Please close the open end of a steering gear's housing, so that fingers and loose packing stay out of the pinion.

The housing block is 124 wide. A slot 68 wide runs out through its end face, from 12 above the block's lower face up to its top at 51, where a plate lies across. The pinion's axis is 44 behind the end face and its teeth reach 25 from the axis. Two M4 threads, 10 deep, wait in the end face, 48 to either side of the middle and 16 above the lower face.

There is no load beyond a knock. The place is under the carrier, with some oil about. It must come off for a look at the teeth. We need 400 a year.

Nothing presses on this guard and the teeth stay 19 away, so a flat sheet is enough: 2 mm DC01, laser-cut, tumbled and zinc-plated against damp and oil.

It measures 116 × 50. That overlaps the 68 mm slot by 24 on each side and stays 4 inside the block's edges. Its lower edge is level with the block's; its upper edge stops 1 below the plate across the top, so the sheet can't jam against it. The gap is too small for a finger.

Two 4.5 mm holes sit over the M4 threads, at ±48 and 16 up. Two screws free the cover without touching the gear. Corners have a 3 mm radius, and the piece is small enough to be deburred in the drum.

The part in CadQuery (millimetres):

```python
"""Pinion cover."""

import cadquery as cq


def grid(xs, ys):
    return [(x, y) for x in xs for y in ys]


def pm(*values):
    """Each value on both sides of zero."""
    return [side * v for v in values for side in (-1, 1)]


CLEAR_HOLE = {3: 3.4, 4: 4.5, 5: 5.5, 6: 6.6, 8: 9, 10: 11, 12: 13.5, 16: 17.5}
SHEET = 2
CARRIER_Z = 265
MOUNT_Z = 214
MOUNT_W = 124
COVER_SCREWS = grid(pm(48), [16])


def make_pinion_cover():
    return (
        cq.Workplane("XY")
        .box(MOUNT_W - 8, CARRIER_Z - MOUNT_Z - 1, SHEET, centered=(True, False, False))
        .edges("|Z")
        .fillet(3)
        .cut(
            cq.Workplane("XY")
            .pushPoints(COVER_SCREWS)
            .circle(CLEAR_HOLE[4] / 2)
            .extrude(SHEET)
        )
    )


result = make_pinion_cover()
```
